Each prosthetic foot pumps air from its socket through two one-way valves. I want one housing that serves as inlet or outlet.

Datum: its outer end, on its axis; depths run inward. It plugs into a soft polyurethane port, Ø7.3 bore and 13.5 deep, with a Ø4.4 air space behind. It must seal there, yet turn by hand to aim a hose.

From outside comes a fitting with an M5 x 0.8 stem 5 mm long, relieved to Ø4 for 1.3 mm under its head, and sealed there by an O-ring, 4.5 x 0.8. Under the stem a loose tube, Ø4 x 4.55 long, presses on the flange of a silicone duckbill. The flange is Ø4 x 1.2 and needs 0.25 mm of squeeze. The duckbill's body is Ø2.7, 5 mm long overall, and may point either way.

Pressure reaches 65 kPa below ambient, and sweat passes through. 3,000 a year.

Sweat and a small thread in a small part lead to stainless 316, turned, drilled and tapped from bar in one chucking, in which a driven tool also mills the flats.

The stack sets the seat's depth: 5 + 4.55 + 1.2 - 0.25 = 10.5 mm. The flange drops through a 4.2 mm bore, which is also the M5 tap drill, onto that flat seat. Beyond it a 2.9 mm outlet clears the duckbill's body, so it can point inward or outward.

The outside is Ø7.5 and 13.5 long, 0.2 over the port's bore. A barb of Ø8.1 near mid-length seals and holds, while the round body can still turn. A recess of Ø6.4 x 0.62 at the outer end squeezes the 0.8 mm O-ring by 22 %.

Two flats 6 mm apart on the innermost 3 mm hold the body while the fitting is screwed in on the bench. They lie inboard of the barb, so they do not break its seal.

The part in build123d (millimetres):

```python
"""Valve body. The origin is at its inner end and z runs outward, so the brief's datum, the outer end, lies at z = 13.5."""

from build123d import *

LEAD_IN = 0.5
VALVE_D, VALVE_L, VALVE_BARB_D, VALVE_BARB_Z, VALVE_BARB_L, VALVE_BARB_LAND = 7.5, 13.5, 8.1, 7, 2.5, 0.3
VALVE_FLATS = 6
VALVE_FLATS_L = 3
VALVE_THREAD = 5
VALVE_TAPPED_L = 7.6
GLAND_D = 6.4
GLAND_H = 0.62
VALVE_BORE_D, VALVE_SEAT, VALVE_OUTLET_D = 4.2, 3, 2.9  # the duckbill's flange drops down the bore onto a flat seat
STANDING = (Align.CENTER, Align.CENTER, Align.MIN)

r, bore, outlet, thread = VALVE_D / 2, VALVE_BORE_D / 2, VALVE_OUTLET_D / 2, VALVE_THREAD / 2
tapped = VALVE_L - VALVE_TAPPED_L
with BuildPart() as body:
    with BuildSketch(Plane.XZ):
        Polygon((outlet, 0), (r - LEAD_IN, 0), (r, LEAD_IN), (r, VALVE_BARB_Z - VALVE_BARB_L), (VALVE_BARB_D / 2, VALVE_BARB_Z - VALVE_BARB_LAND), (VALVE_BARB_D / 2, VALVE_BARB_Z), (r, VALVE_BARB_Z),
                (r, VALVE_L), (GLAND_D / 2, VALVE_L), (GLAND_D / 2, VALVE_L - GLAND_H), (thread, VALVE_L - GLAND_H),
                (thread, tapped), (bore, tapped), (bore, VALVE_SEAT), (outlet, VALVE_SEAT), align=None)
    revolve(axis=Axis.Z)
    # Spanner flats, inboard of the barb that seals
    with GridLocations(VALVE_FLATS + VALVE_D, 0, 2, 1):
        Box(VALVE_D, VALVE_D, VALVE_FLATS_L, align=STANDING, mode=Mode.SUBTRACT)

result = body.part
```
